Design the piece that carries liquid and air through the mouth of a sterile bottle and presses a gasket on its rim. With the rim as zero, the mouth is 28 mm wide and the rim 34.5 mm outside. The gasket measures 25.4 × 31.6 × 1.5 mm and wants 20% squeeze, however hard the cap is tightened up to 3 N·m. A threaded ring presses from above with a 3 mm ceiling, its underside 3 mm above the rim. The ring has a 25.2 mm hole, must turn freely, and must lift this piece when unscrewed. Soft tubes of 3.2 mm bore leave upward 7 mm either side of the axis, and a third hangs below one of them. The liquid passage is at least 2 mm, a tug is 20 N, and 20,000 pieces are made yearly.

One PP moulding does all this. The 34.6 mm flange takes the ring's pressure. Its outer lip reaches the rim when the gasket is 1.2 mm thick, so extra torque cannot crush the gasket. A 26 mm skirt stretches the gasket slightly and keeps it on.

The 24.8 mm hub turns in the ring's hole. Four lugs catch the ring by 0.4 mm, each on a finger 0.9 mm thick that bends into a notch. The strain is 1.5 × 0.9 × 0.4/3.5² = 4.4%, which PP takes for a single snap.

Each barb has a 4.15 mm crest, 30% over the tube's bore, and a 2.2 mm hole. The lower barb starts at the skirt's foot, on a stem, so that mould slides can reach behind its crest. The hub is cored to a 1.4 mm roof to avoid sink. A sideways tug on a barb is the weak spot, to be tested.

The model, in CadQuery:

```python
"""Port insert. z = 0 is the flange's top, on which the ring bears; four lugs snap over the ring."""

import math
import cadquery as cq

DRAFT, PLAY = 0.6, 0.2
CAP_TOP = 3
HUB_D, HUB_H, PORT_X = 24.8, 7, 7
LUGS, LUG_W, LUG_H, LUG_OUT, NOTCH_W = 4, 4.5, 2.4, 0.6, 7
FINGER_T, FINGER_GAP = 0.9, 1  # each lug stands on a springy finger, clear of the hub's closed wall
HUB_WALL, FLANGE_D, FLANGE_T, SKIRT_D, SKIRT_H, BOSS_D = 1.4, 34.6, 1.8, 26, 3, 5.2
GASKET_T = 1.5
SQUEEZE = 0.3
LIP_ID = 32.7  # the flange's lip holds the gasket in and lands on the rim at 20% squeeze
BARB_L, BARB_CONE, BARB_TIP, BARB_CREST, BARB_SHANK, BARB_ROOT = 10, 4.5, 3.2, 4.15, 3.45, 4  # hose barb for a 3.2 bore
BARB_BORE = 2.2
FOOT_Z, NOTCH_R = -FLANGE_T - SKIRT_H, HUB_D / 2 - FINGER_T - FINGER_GAP
SLOPE = math.tan(math.radians(DRAFT))


def revolved(*points):
    """An outline of (radius, z) or (radius, z, corner radius), revolved about Z."""
    outline = cq.Sketch().polygon([p[:2] for p in points + points[:1]])
    for r, z, corner in (p for p in points if len(p) == 3):
        outline = outline.reset().vertices(cq.selectors.NearestToPointSelector((r, z, 0))).fillet(corner)
    return cq.Workplane("XZ").placeSketch(outline.reset()).revolve(360, (0, 0, 0), (0, 1, 0))


def barb():
    """A solid hose barb, standing on z = 0."""
    root, crest = BARB_ROOT / 2, BARB_L - BARB_CONE
    return revolved((0, 0), (root + 0.2, 0), (root, 0.2), (BARB_SHANK / 2, crest - 1), (BARB_SHANK / 2, crest - 0.1), (BARB_CREST / 2, crest),
                    (BARB_TIP / 2, BARB_L, 0.3), (0, BARB_L))


hub, flange, skirt, lip = HUB_D / 2, FLANGE_D / 2, SKIRT_D / 2, -FLANGE_T - GASKET_T + SQUEEZE
root, lug_z = hub - FINGER_T, CAP_TOP + PLAY
finger = revolved((root - 1, 0), (hub, 0), (hub - 0.1, lug_z), (hub + LUG_OUT, lug_z), (hub + LUG_OUT, lug_z + 0.5),
                  (hub - 0.2, lug_z + LUG_H), (root - 1, lug_z + LUG_H))
finger = finger.intersect(
    cq.Workplane("XY").center(root + hub / 2, 0).rect(hub, LUG_W).extrude(HUB_H, taper=DRAFT)
)

body = revolved((0, HUB_H), (hub - HUB_H * SLOPE, HUB_H, 0.4), (hub, 0), (flange, 0), (flange, lip), (LIP_ID / 2 + 0.1, lip),
                (LIP_ID / 2, -FLANGE_T), (skirt, -FLANGE_T), (skirt, FOOT_Z, 0.5), (skirt - 1.2, FOOT_Z), (skirt - 1.4, -FLANGE_T, 0.4),
                (0, -FLANGE_T))
notch = (
    cq.Workplane("XY", origin=(NOTCH_R + 1.5, 0, 0))
    .placeSketch(cq.Sketch().rect(3, NOTCH_W).vertices().fillet(0.5).reset())
    .extrude(HUB_H, taper=-DRAFT)
)
for i in range(LUGS):
    turn = (0, 0, 0), (0, 0, 1), i * 360 / LUGS
    body = body.cut(notch.rotate(*turn)).union(finger.rotate(*turn))

# the hub is cored round the liquid port's boss
core = (
    cq.Sketch()
    .circle(hub - HUB_WALL)
    .rect(2 * (NOTCH_R - HUB_WALL), 2 * (NOTCH_R - HUB_WALL), mode="i")
    .push([((hub + PORT_X) / 2, 0)])
    .slot(hub - PORT_X, BOSS_D, mode="s")
    .reset()
    .vertices(cq.selectors.BoxSelector((PORT_X + 1, -BOSS_D, -1), (hub, BOSS_D, 1)))
    .fillet(1)
    .reset()
)
body = body.cut(
    cq.Workplane("XY", origin=(0, 0, -FLANGE_T))
    .placeSketch(core)
    .extrude(FLANGE_T + HUB_H - HUB_WALL, taper=DRAFT)
)
body = (
    body.faces("|Z")
    .faces(cq.selectors.NearestToPointSelector((0, 0, HUB_H - HUB_WALL)))
    .edges()
    .fillet(0.5)
)

for x in (-PORT_X, PORT_X):
    body = body.union(barb().translate((x, 0, HUB_H)))

# barb for the dip tube, on a stem that clears the skirt
stem = revolved((0, FOOT_Z), (BOSS_D / 2 - 0.2, FOOT_Z), (BOSS_D / 2 - 0.1, -FLANGE_T), (0, -FLANGE_T))
body = body.union(stem.translate((PORT_X, 0, 0)))
body = body.union(barb().rotate((0, 0, 0), (1, 0, 0), 180).translate((PORT_X, 0, FOOT_Z)))

bores = (
    cq.Workplane("XY", origin=(0, 0, FOOT_Z - BARB_L - 1))
    .pushPoints([(-PORT_X, 0), (PORT_X, 0)])
    .circle(BARB_BORE / 2)
    .extrude(HUB_H - FOOT_Z + 2 * BARB_L + 2)
)
result = body.cut(bores)
```
